Please design the seat for the end stop of a robot's base axis, J1. It sits on a flat iron pad of up to 90 × 160 mm. Datum: the pad's centre, 205 mm from J1, with x toward J1.

It carries a swinging rocker, 25 mm thick, with a bronze bush of 20 mm bore. The pivot is at x = −24. Thrown to either side, the rocker's flank lies 16 mm from the pivot axis, at 15.3° to x. There it meets a crush cup, 20 mm across and 28 long with an M6 thread in its foot, standing square to the flank 52 mm along from the pivot. You hold both cups.

A 30 mm dog on the turret sweeps past at 155 mm from J1, its end 20 mm above the pad. The turret itself passes at 52 mm, and at that height reaches no farther than 181 mm from J1, so it stays clear of the pivot and its screw. One cup pushes with 17 kN at peak torque and an estimated 33 kN in a crash. Oil mist; 300 a year.

The cradle has to hold post and cups in line while a cup folds, so it is one piece, milled from 42CrMo4. The floor is 18 mm thick, which leaves 2 mm under the passing dog. A post of 19.9 mm grows out of it to 43.5 mm: floor, rocker and 0.5 mm of float. An M8 thread in its top holds the rocker down.

Each cheek's inner face lies 44 mm from the pivot, 16 for the flank and 28 for the cup, and is parallel to the thrown flank so that the cup is pressed squarely. The cheek is 14 mm thick. In a crash, 33 kN acts 12.5 mm above the floor on a root at least 46 mm long and 14 thick: 412,500 / 1,503 = 275 MPa or so, which tempered 42CrMo4 bears.

Four M8 in counterbores hold the cradle down. Two 12 mm dowel holes keep the sideways push off the screws. The front stays low between the cheeks, so the dog passes freely.

CAD program (build123d, mm):

```python
"""Stop cradle."""

import math
from collections import namedtuple
from build123d import *

Screws = namedtuple("Screws", "d length points standard", defaults=([(0, 0)], "ISO4762"))
Holes = namedtuple("Holes", "kind face points d depth fine_pitch", defaults=(None,))
Seat = namedtuple("Seat", "face steps")  # a stepped bore: (diameter, depth) from the face inward
LeadIn = namedtuple("LeadIn", "face d")  # the cone that takes an O-ring into a bore
RingGroove = namedtuple("RingGroove", "face bore")  # for an O-ring of that bore in a face
Notch = namedtuple("Notch", "face long deep")  # from its round end at the face's origin it runs out along X
Dowels = namedtuple("Dowels", "d length points")
Ring = namedtuple("Ring", "bore d width")


def polar(radius, angle):
    return (radius * math.cos(math.radians(angle)), radius * math.sin(math.radians(angle)))


def level(z, way=1, x=0, y=0):
    """A face square to Z that looks along way."""
    return Plane((x, y, z), (way, 0, 0), (0, 0, way))


DRAFT = 1.5
EDGE = 0.5
PITCH = {3: 0.5, 4: 0.7, 5: 0.8, 6: 1, 8: 1.25, 10: 1.5, 12: 1.75}
CLEAR = {3: 3.4, 4: 4.5, 5: 5.5, 6: 6.6, 8: 9, 10: 11, 12: 13.5, 16: 18}
COUNTERBORE = {4: 8, 5: 10, 6: 11, 8: 15, 10: 18, 12: 20}
ZERO_KEY = 6
CORD, CORD_GROOVE = 2, (2.7, 1.55)  # O-rings, squeezed 22%
LEAD_IN, LEAD_IN_ANGLE = 2.5, 30
CRADLE_FLOOR = 18
CRADLE_CHEEK = 14
CRADLE_CORNER = 4
CRADLE_SCREWS, CRADLE_GRIP, CRADLE_DOWELS = Screws(8, 20, [(-17, 32), (-17, -32), (24, 22), (24, -22)]), 7, Dowels(12, 32, [(6, 38), (6, -38)])
ROCKER_NOSE, ROCKER_WIDE, ROCKER_HUB, ROCKER_HIGH, ROCKER_FLOAT, ROCKER_SWING = 80, 16, 32, 25, 0.5, 21
POST_AT, POST_PLAY, POST_SCREW, ROCKER_BUSH = -24, 0.1, Screws(8, 16), Ring(20, 24, ROCKER_HIGH)
J1_BUFFER = Ring(16, 20, 28)
J1_BUFFER_AT = 52
J1_BUFFER_SCREW = Screws(6, 20)
FLANK_ANGLE = ROCKER_SWING - math.degrees(math.asin((ROCKER_HUB - ROCKER_WIDE) / 2 / ROCKER_NOSE))
CRADLE_HIGH, CHEEK_AT = CRADLE_FLOOR + ROCKER_HIGH + ROCKER_FLOAT, ROCKER_HUB / 2 + J1_BUFFER.width
CRADLE_LINE = [(68, 6), (68, CHEEK_AT + CRADLE_CHEEK), (22, CHEEK_AT + CRADLE_CHEEK), (-10, 26)]  # from the post: along the thrown rocker's flank, and square to it


def contour(start, steps, way):
    """Corners (diameter, z) of a stepped outside (way 1) or bore (way -1), each free edge chamfered."""
    points = []
    for k, (d, end) in enumerate(steps):
        first = k == 0 or way * (d - steps[k - 1][0]) > 2 * EDGE
        last = k == len(steps) - 1 or way * (d - steps[k + 1][0]) > 2 * EDGE
        points += [(d - way * 2 * EDGE, start), (d, start + EDGE)] if first else [(d, start)]
        points += [(d, end - EDGE), (d - way * 2 * EDGE, end)] if last else [(d, end)]
        start = end
    return points


def revolved(*points):
    """A solid about Z from its corners (diameter, z)."""
    with BuildPart() as solid:
        with BuildSketch(Plane.XZ):
            with BuildLine():
                Polyline([(d / 2, z) for d, z in points], close=True)
            make_face()
        revolve(axis=Axis.Z)
    return solid.part


def sleeve(bore, d, z0, z1):
    return revolved((bore, z0), (d, z0), (d, z1), (bore, z1))


def boss(face, d, high, taper=DRAFT, edge=0):
    """A drafted round boss that stands on a face."""
    with BuildPart() as solid:
        add(revolved((0, 0), (d, 0), (d - 2 * high * math.tan(math.radians(taper)), high), (0, high)))
        if edge:
            fillet(solid.edges().group_by(Axis.Z)[-1], edge)
    return face * solid.part


def tapped(face, screws, depth, through=False):
    return Holes("tap through" if through else "tap", face, screws.points, screws.d, depth)


def drilled(face, screws, depth):
    return Holes("drill", face, screws.points, CLEAR[screws.d], depth)


def counterbored(face, screws, depth):
    return Holes("counterbore", face, screws.points, COUNTERBORE[screws.d], depth)


def reamed(face, dowels, through=None):
    return Holes("ream through" if through else "ream", face, dowels.points, dowels.d, through or dowels.length / 2 + 1)


def pitch_of(holes):
    return holes.fine_pitch or PITCH.get(holes.d, 0)


def drill_of(holes):
    """Diameter and depth of the drill that opens these holes."""
    if holes.kind.startswith("tap"):
        pitch = pitch_of(holes)
        return round(holes.d - pitch + 0.001, 1), holes.depth + 3 * pitch * (holes.kind == "tap")
    if holes.kind.startswith("ream"):
        return holes.d - 0.2, holes.depth + 1.5 * (holes.kind == "ream")
    return holes.d, holes.depth


def hole_cut(holes):
    drill, depth = drill_of(holes)
    wall = [(0, 0), (holes.d, 0), (holes.d, -holes.depth)]
    if holes.kind in ("tap", "ream"):
        wall += [(drill, -holes.depth), (drill, -depth)]
    if holes.kind in ("tap", "ream", "blind", "ream blind"):
        depth += 0.45 * drill * math.tan(math.radians(20))
        wall += [(drill / 10, -depth)]
    return revolved(*wall, (0, -depth))


def notch_cut(notch):
    with BuildPart() as cut:
        with BuildSketch(notch.face):
            Circle(ZERO_KEY / 2)
            Rectangle(notch.long, ZERO_KEY, align=(Align.MIN, Align.CENTER))
        extrude(amount=-notch.deep)
    return cut.part


def face_groove(bore, z0):
    wide, deep = CORD_GROOVE
    return sleeve(bore + CORD - wide, bore + CORD + wide, z0, z0 + deep)


def machine(features):
    """Cuts seats, notches and holes into the piece that is being built."""
    for feature in features:
        if isinstance(feature, Seat):
            d, depth = feature.steps[-1]
            wall = contour(0, feature.steps, -1)[:-2] + [(d, depth), (0, depth)]
            add(feature.face * revolved((0, 0), *[(d, -z) for d, z in wall]), mode=Mode.SUBTRACT)
        elif isinstance(feature, LeadIn):
            add(boss(feature.face.offset(-LEAD_IN), feature.d, LEAD_IN, -LEAD_IN_ANGLE), mode=Mode.SUBTRACT)
        elif isinstance(feature, RingGroove):
            add(feature.face * face_groove(feature.bore, -CORD_GROOVE[1]), mode=Mode.SUBTRACT)
        elif isinstance(feature, Notch):
            add(notch_cut(feature), mode=Mode.SUBTRACT)
        else:
            hole = hole_cut(feature)
            with Locations(feature.face), Locations(*feature.points):
                add(hole, mode=Mode.SUBTRACT)


def by_flank(side, along, out):
    """A point of the cradle, from the post: along the flank of the rocker as it is thrown to that side, and square to it."""
    x, y, _ = Vector(along, out).rotate(Axis.Z, FLANK_ANGLE)
    return (POST_AT + x, side * y)


def cradle_outline(beyond=0):
    with BuildSketch() as outline:
        Polygon(*[by_flank(side, *corner) for side in (1, -1) for corner in CRADLE_LINE[::side]], align=None)
        fillet(outline.vertices(), CRADLE_CORNER)
        if beyond:
            offset(amount=beyond)
    return outline.face()


CRADLE_CUTS = [
    counterbored(level(CRADLE_FLOOR), CRADLE_SCREWS, CRADLE_FLOOR - CRADLE_GRIP),
    drilled(level(CRADLE_GRIP), CRADLE_SCREWS, CRADLE_GRIP),
    reamed(level(CRADLE_FLOOR), CRADLE_DOWELS, through=CRADLE_FLOOR),
    tapped(level(CRADLE_HIGH, x=POST_AT), POST_SCREW, 16),
]
CHEEK_BACKS = [Plane((*by_flank(side, J1_BUFFER_AT, CHEEK_AT + CRADLE_CHEEK), CRADLE_FLOOR + ROCKER_HIGH / 2), (0, 0, 1), polar(1, side * (90 + FLANK_ANGLE))) for side in (-1, 1)]
CHEEK_CUTS = [drilled(back, J1_BUFFER_SCREW, CRADLE_CHEEK) for back in CHEEK_BACKS]

with BuildPart() as cradle:
    with BuildSketch():
        add(cradle_outline())
    extrude(amount=CRADLE_FLOOR)
    with BuildSketch():
        add(cradle_outline())
        Polygon(*[by_flank(side, along, CHEEK_AT) for side in (1, -1) for along in (2 * ROCKER_NOSE, -ROCKER_HUB)[::side]], align=None, mode=Mode.SUBTRACT)
        with Locations((POST_AT, 0)):
            Circle((ROCKER_BUSH.bore - POST_PLAY) / 2)
    extrude(amount=CRADLE_HIGH)
    machine(CRADLE_CUTS + CHEEK_CUTS)

result = cradle.part
```
